- Locates the rear edge of a removable flask tray on a shaker table and keeps that edge from lifting. The front is clamped separately.
- Datum: the tray's rear edge, at the table's top face; y rearwards.
- The tray is 4 mm thick and slides in level from the front, loaded, pushed by hand.
- Soft mats, 3 mm thick, lie on the tray and end at y −6.5.
- The table is 4 mm aluminium and ends at y 16; no more than 0.5 mm may stick out below it.
- Lift at the rear edge: up to 50 N at full speed.
- Spilled culture, detergent, air at 65 °C.
- 400 a year, one on each machine.

A hook does both jobs: its face stops the tray and its lip holds the edge down, with nothing to undo. I allow 0.3 mm of play behind and above the tray so that it enters freely.

The lip reaches 5 mm forwards, which leaves 1.8 mm to the mats. Its underside rises at 30° towards the tip, opening the mouth by 2 mm to catch a tray that arrives slightly high. At the root the lip is 3.7 mm thick over a length of 140 mm, so 50 N stresses it by less than 1 MPa. The section is set by handling and not by load.

The piece is sawn from flat aluminium bar, 20 × 8 mm; the rebate and lead-in are milled along its whole length. Two countersunk M4 screws, 100 mm apart, go into threads in the table and end within 0.2 mm of its underside.

The part in CadQuery (millimetres):

```python
"""Tray stop; y = 0 is the face that stops the tray, 0.3 behind the brief's datum, and z = 0 is the table's top face."""

from math import radians, tan
import cadquery as cq

SINKS = {4: (4.5, 9.2), 5: (5.5, 11.4), 6: (6.6, 15.6)}  # hole and countersink for ISO 10642; M6 lies 1 deeper
TRAY_T = 4
FORK_LEAD = 30
STOP_PLAY, STOP_LIP, STOP_LEAD = 0.3, 5, 2  # the stop hooks over the tray's rear edge
STOP_SIZE = (140, 20, 8)
STOP_BOLTS = [(-50, 7), (50, 7)]

(length, wide, high), under = STOP_SIZE, TRAY_T + STOP_PLAY
stop = (
    cq.Workplane("YZ")
    .polyline([(0, 0), (wide - STOP_LIP, 0), (wide - STOP_LIP, high), (-STOP_LIP, high), (-STOP_LIP, under + STOP_LEAD),
               (STOP_LEAD / tan(radians(FORK_LEAD)) - STOP_LIP, under), (0, under)])
    .close()
    .extrude(length / 2, both=True)
    .faces(">Z").workplane(origin=(0, 0, high))
    .pushPoints(STOP_BOLTS)
    .cskHole(*SINKS[4], 90)
)

result = stop
```
